Sixty brackets a year are needed to carry a 3.1 kg servo motor upright above a ball screw. Datum is the screw's axis and the flat top of its bearing plate. The bearing's outer ring, 62 mm across, lies flush with that face and must be held down: if the slide runs onto its lower stop, the ring pushes up with 8000 N. The plate has M6 threads at ±47.5 by ±30 mm. The screw's end stands 45 mm up. The motor's shaft is 35 mm long and needs 5 mm between the two ends. Its flange is 80 mm square with a 70 mm pilot 3 mm high and four screws M5 on a 90 mm circle. A clamping coupling, 44 mm across, sits between 22 and 72 mm up, and its screws must be reached. The place is dry.

The height follows from the shafts: 45 + 5 + 35 = 85 mm. I mill the stool from a 6061-T6 block in four set-ups and anodise it; at 60 a year a casting pattern would gain little.

The 56 mm bore does two jobs. It clears the coupling by 6 mm all round, and its lower edge overlaps the bearing's outer ring by 3 mm and so clamps it. The 8000 N is shared by four M6 screws, 2000 N each, through a foot 110 x 80 x 14 mm. The foot is wider than the 80 mm body, so the screw heads stand outside it.

A window 42 x 50 mm goes through front and back from 22 to 72 mm, exactly the coupling's length, for the key to its clamping screws. The side walls keep 12 mm beside the bore. The top has a 4 mm deep recess for the motor's pilot.

The part in OpenSCAD (millimetres):

```openscad
// Motor stool.

$fn = 96;

CLEAR_M6 = 6.6;
DEEP_M5 = 14;  // blind tapped holes
SERVO = 80;
SERVO_PILOT = 70;
SERVO_PCD = 90;
STOOL_H = 85;
STOOL_FOOT = 14;
STOOL_BORE = 56;
STOOL_WINDOW = [42, 50, 47];  // width, height, height of its centre

STOOL_SCREWS = [for (x = [-47.5, 47.5], y = [-30, 30]) [x, y]];
eps = 0.01;

module rounded_rectangle(w, h, r) {
    offset(r = r) square([w - 2 * r, h - 2 * r], center = true);
}

module pad(w, h, z0, z1, r) {
    translate([0, 0, z0])
        linear_extrude(height = z1 - z0)
            rounded_rectangle(w, h, r);
}

module hole(d, z0, z1) {
    translate([0, 0, z0]) cylinder(d = d, h = z1 - z0);
}

module stool() {  // its foot also clamps the thrust bearings
    difference() {
        union() {
            pad(110, SERVO, 0, STOOL_FOOT, r = 5);
            pad(SERVO, SERVO, 0, STOOL_H, r = 5);
        }

        // bore and servo pilot
        hole(STOOL_BORE, -eps, STOOL_H);
        hole(SERVO_PILOT, STOOL_H - 4, STOOL_H + eps);

        // window, front to back
        translate([0, 0, STOOL_WINDOW[2]])
            rotate([90, 0, 0])
                linear_extrude(height = 2 * SERVO, center = true)
                    rounded_rectangle(STOOL_WINDOW[0], STOOL_WINDOW[1], r = 10);

        for (p = STOOL_SCREWS)
            translate(p) hole(CLEAR_M6, -eps, STOOL_FOOT + eps);

        // servo screws
        for (a = [45 : 90 : 315])
            rotate([0, 0, a])
                translate([SERVO_PCD / 2, 0, 0])
                    hole(5, STOOL_H - DEEP_M5, STOOL_H + eps);
    }
}

stool();
```
